A robotic mower's battery goes in from below through an opening of 123 x 81 mm with 8.5 mm corners. A screwed hatch closes it and must keep out hose jets, mud and wet grass over years of opening for service.

This seal lies round the opening, between the flat underside of the body and the flat floor of the hatch, which stand 2.1 mm apart when the screws are tight. Beside the opening, the hatch's screw bosses leave 4.8 mm at the narrowest place. The battery slides past with 0.5 mm of play, so nothing may hang into its way, and the seal must stay put when the hatch is off. The yearly need is 20,000.

The gap is flat and the screws are few, so the seal has to yield under little force: soft foam does that, where solid rubber would bow the hatch between its screws. The foam must be closed-cell, since open cells would soak up water and let it through.

It is 3 mm thick when free. Closed to 2.1 mm it is squeezed by 30%, enough to follow small waves in two moulded faces. The band is 3.5 mm wide and starts 0.6 mm outside the opening, which leaves 0.7 mm to the nearest boss. It needs this room, for a steel-rule die holds such foam to about 0.4 mm, and laying it adds more. A band of 4.5 mm that starts 0.2 mm outside the opening would be only 0.1 mm clear of the boss: it could hang into the opening, or be pinched under the boss and keep the hatch from seating. The band is laid round a plug set in the opening, whose head reaches 0.6 mm over the edge all round and so centres the band.

It is cut in one piece on a steel-rule die from self-adhesive sheet. A closed ring has no joint to leak at a corner, and the adhesive holds it to the body while the hatch is away. The corners follow the opening's, so the band keeps its width all round.

CAD program (CadQuery, mm):

```python
"""Hatch seal. The opening's middle is at x = 188, y = 0; the face at z = 3 sticks to the body, and that at z = 0 meets the hatch."""

import cadquery as cq

BATTERY = (122, 80, 72)
BATTERY_X = 188
HATCH_PLAY, HATCH_SEAL = 0.5, (3.5, 3, 2.1)  # round the pack; the seal's width, thickness, and the gap that it is squeezed into


def hatch(grow=0):
    """The opening that the battery goes in by, or an outline so far outside it."""
    x, y = (size + 2 * (HATCH_PLAY + grow) for size in BATTERY[:2])
    return cq.Sketch().rect(x, y).vertices().fillet(8 + HATCH_PLAY + grow).reset()


HATCH_SEAL_EDGES = [hatch(grow) for grow in (0.6, 0.6 + HATCH_SEAL[0])]  # room on both sides for the scatter of cutting and laying


def make_hatch_seal():  # drawn free
    plane = cq.Workplane("XY", origin=(BATTERY_X, 0, 0))
    opening = plane.placeSketch(HATCH_SEAL_EDGES[0]).extrude(HATCH_SEAL[1])
    return plane.placeSketch(HATCH_SEAL_EDGES[1]).extrude(HATCH_SEAL[1]).cut(opening)


result = make_hatch_seal()
```
